A 38 mm fan, 28 long, stands across the duct of a server power supply. Its left side needs a soft mount that keeps vibration off the case and stops air from flowing back past the fan. Datum: fan's centre; x right, y against the flow, z up (mm).

- Fan bore 36; frame holes 3.1, at ±15. A 3 mm pin runs through the upper hole; the lower one is free.
- Case floor at z −19.7, lid underside at 18.7. The lid is open above the fan from y −14.3 to 16, and its top is at 19.5.
- Case wall at x −32.3. Inside it the lid's skirt hangs down to z 11.1, with its face at x −31.5; the lid's underside is flat from x −30.5 on. A circuit card stands at x −29.7 to −28.1, up to z 9.1, with a bundle of leads on it up to z 13.5. The main board's top is at z −13.9 and ends at x −21.4. Its underside is at z −15.5, above a plastic liner 0.4 thick that covers the floor and the wall beside the cap.
- The fan's own lead, 2.4 thick, leaves to the left at y 7, z 0.
- Air up to 65 °C; flame rating V-0.
- 200,000 a year.

The part is a cap of silicone rubber, pressed in a mould. A side wall 2.1 thick lies along the frame, and ears 2 thick wrap its front and rear. The ears are cut back to the 36 mm bore, so they don't cover the blades.

Below, a peg 3.3 across presses into each 3.1 frame hole. Above, a keyhole with a mouth 2.4 wide holds the 3 mm pin, which is pushed through once the cap is on. The cap stands on the floor and carries the fan, so the frame hangs 0.7 clear of it. In front of the lid's opening the rubber is 0.6 too tall and is squeezed tight; under the opening it rises level with the lid's top.

A wing at the front closes the space between fan and card. Above the leads it reaches on toward the case wall. The way left for the leads, 4.4 high and about 4 wide, is partly filled by them; the rest is a small leak that I accept. Two other ways are too large to accept, and the cap, which comes down from above after board and card, doesn't reach into them. The gap behind the card, between it and the liner on the wall, is 2.2 wide and 23 high, about 51 mm². The way under the main board is 3.8 high and 10.8 wide, about 41 mm², and the fan feeds it, as its bore reaches down to z −18 and so blows under the board too. So I ask the designers of the card and of the liner for a strip of V-0 silicone foam each, both from y −16 to −11, where they meet the wing and the cap's side. One, 23 long, 5 wide and 3 thick, is stuck upright on the card's back in line with the wing, where the liner squeezes it to 2.2; its lower end is cut slanting, so that it slides in past the liner's top edge. The other, 11 long, 5 wide and 5 thick, lies on the liner from the wall to the cap, where the board squeezes it to 3.8. Neither strip is there yet, and without them both ways stay open, so they must be added before this is made. A slot 3 high, open to the rear, lets the fan's lead through.

The part in OpenSCAD (millimetres):

```openscad
// Left isolator. A rubber cap for the fan's left (-1) or right (1) side, about the fan's middle.

$fn = 96;

H = 40;
T = 0.8;  // sheet
R = 1.0;  // the inside radius of its bends
BEND = T + R;
FAN = 38;
FAN_LEN = 28;
FAN_BORE = 36;
FAN_HOLES = 30;
FAN_AT = [33.1, 148.5, 20.5];
RUBBER = 2.1;
EAR_T = 2;
SQUEEZE = 0.6;
FAN_PIN = 3;
FAN_LEAD_Y = 7;
BOARD_T = 1.6;
BOARD_Z = 5;
BOARD_TOP = BOARD_Z + BOARD_T;
CARD_X = 3.4;
CARD_SIZE = [89, 23];
BUNDLE = 4.4;
eps = 0.01;

side = -1;

floor_z = T - FAN_AT[2];
roof = H - T + SQUEEZE - FAN_AT[2];
inner = side * FAN / 2;
outer = side * (FAN / 2 + RUBBER);

// An (x, z) profile, extruded from y0 to y1.
module across(y0, y1) {
    translate([0, max(y0, y1), 0])
        rotate([90, 0, 0])
            linear_extrude(abs(y1 - y0))
                children();
}

// A rectangle from its four edges.
module span(u0, u1, v0, v1) {
    translate([min(u0, u1), min(v0, v1)])
        square([abs(u1 - u0), abs(v1 - v0)]);
}

module wall() {
    across(-FAN_LEN / 2 - EAR_T, FAN_LEN / 2 + EAR_T)
        polygon([
            [inner, floor_z],
            [outer - side * R, floor_z],
            [outer, floor_z + R],
            [outer, roof],
            [inner, roof]
        ]);
    // lip
    across(-FAN_LEN / 2, FAN_LEN / 2 + EAR_T)
        span(inner, outer, roof - eps, H - FAN_AT[2]);
}

// ears, with a keyhole for the fan's pin above and a tight peg below
module ears() {
    x = side * FAN_HOLES / 2;
    z = FAN_HOLES / 2;
    for (end = [-1, 1]) {
        y = end * FAN_LEN / 2;
        across(y, y + end * EAR_T)
            difference() {
                span(inner + side * eps, inner - side * 6.5, floor_z, roof);
                circle(d = FAN_BORE);
                span(0, x, z - 0.4 * FAN_PIN, z + 0.4 * FAN_PIN);
                translate([x, z]) circle(d = FAN_PIN);
            }
        across(y + end * eps, y - 2 * end)
            translate([x, -z]) circle(r = 1.65);
    }
}

// a wing shuts the way round the fan and lets two leads by
// The ways behind the card and under the board stay open here; they need the foam strips on card and liner
module wing() {
    lead_top = BOARD_TOP + CARD_SIZE[1] + BUNDLE - FAN_AT[2];
    across(-FAN_LEN / 2, -FAN_LEN / 2 - EAR_T) {
        span(CARD_X + BOARD_T + 0.3 - FAN_AT[0], outer - side * eps, BOARD_TOP + 0.2 - FAN_AT[2], roof);
        span(T + BEND - FAN_AT[0], outer - side * eps, lead_top, roof);
    }
}

// a slot passes the fan's own leads
module slot() {
    hull()
        for (y = [FAN_LEAD_Y, 2 * FAN_LEN - FAN_LEAD_Y])
            translate([-FAN, y, 0])
                rotate([0, 90, 0])
                    cylinder(d = 3, h = FAN);
}

difference() {
    union() {
        wall();
        ears();
        if (side < 0) wing();
    }
    if (side < 0) slot();
}
```
